Each of a trolley's six drawers carries one hook at the rear, which a common lock bar traps. 18,000 a year.

Datum: the tray's rear edge and left outer side; heights from the drawer's foot.
- The slide beside the tray reaches up to 43.5 mm; the tray's rim is at 62.5 mm on the four shallow drawers and at 162.5 mm on the two deep ones. The gap beside the tray is 13.1 mm wide.
- The bar's web is 1.5 mm thick, 15.2 mm behind the tray. Its window is 7 mm wide, from 4.5 mm outside the tray's side to 2.5 mm inside it.
- Unlocked, the window spans heights 40.5 to 66.5 mm. To lock, the bar drops 11.6 mm.
- The back wall is 33 mm behind the tray.
- A drawer may stand up to 3 mm from its shut position and must still lock.
- Load: a 200 N tug on the locked drawer.
- Coated with the drawer.

The bar comes down from above, so the hook is a flat finger with a notch in its top edge. It lies against the tray's side, from 45 to 62 mm up, between slide and rim, and passes through the window with 4.5 mm above and below.

The notch is 8 mm deep. When the bar has dropped, it laps the hook's head by 7.1 mm and stays 0.9 mm off the notch's floor. A width of 8.5 mm leaves 3.5 mm either side of the web for a drawer that isn't quite home.

A 200 N tug acts about 9 mm above the middle of the 9 mm neck. In 2 mm DC01 that gives 67 MPa of bending and 11 MPa of tension, 78 MPa in all.

The hook reaches 31 mm back, 2 mm short of the wall, and laps the tray by 40 mm for spot welds. It has no bends: one die stroke blanks it and tumbling takes off the burrs.

CAD program (CadQuery, mm):

```python
"""Lock hook. It lies flat on the tray's side, with x = 0 at the tray's back, y = 0 at the hook's lower edge, 45 mm above the drawer's foot, and z = 0 on the face away from the tray; the bar drops into its notch."""

import cadquery as cq

BODY_Y = 226
SHEET = 1
FACE_Y = -206
TRAY_D = 398
BAR_D = 17
BAR_T = 1.5
BAR_PLAY = 0.8
HOOK_H = 17
HOOK_L = 31
HOOK_NOTCH = 8
HOOK_BEVEL = 4
HOOK_LAP = 40
HOOK_T = 2
HOOK_PLAY = 3.5
BAR_Y = BODY_Y - SHEET - BAR_PLAY - BAR_D

bar = BAR_Y - FACE_Y - TRAY_D
notch = (
    cq.Workplane("XY")
    .moveTo(bar + BAR_T / 2, HOOK_H - HOOK_NOTCH / 2)
    .rect(BAR_T + 2 * HOOK_PLAY, HOOK_NOTCH)
    .extrude(HOOK_T)
)
hook = (
    cq.Workplane("XY")
    .polyline([(-HOOK_LAP, 0), (HOOK_L, 0), (HOOK_L, HOOK_H - HOOK_BEVEL), (HOOK_L - HOOK_BEVEL, HOOK_H), (-HOOK_LAP, HOOK_H)])
    .close()
    .extrude(HOOK_T)
    .cut(notch)
)

result = hook
```
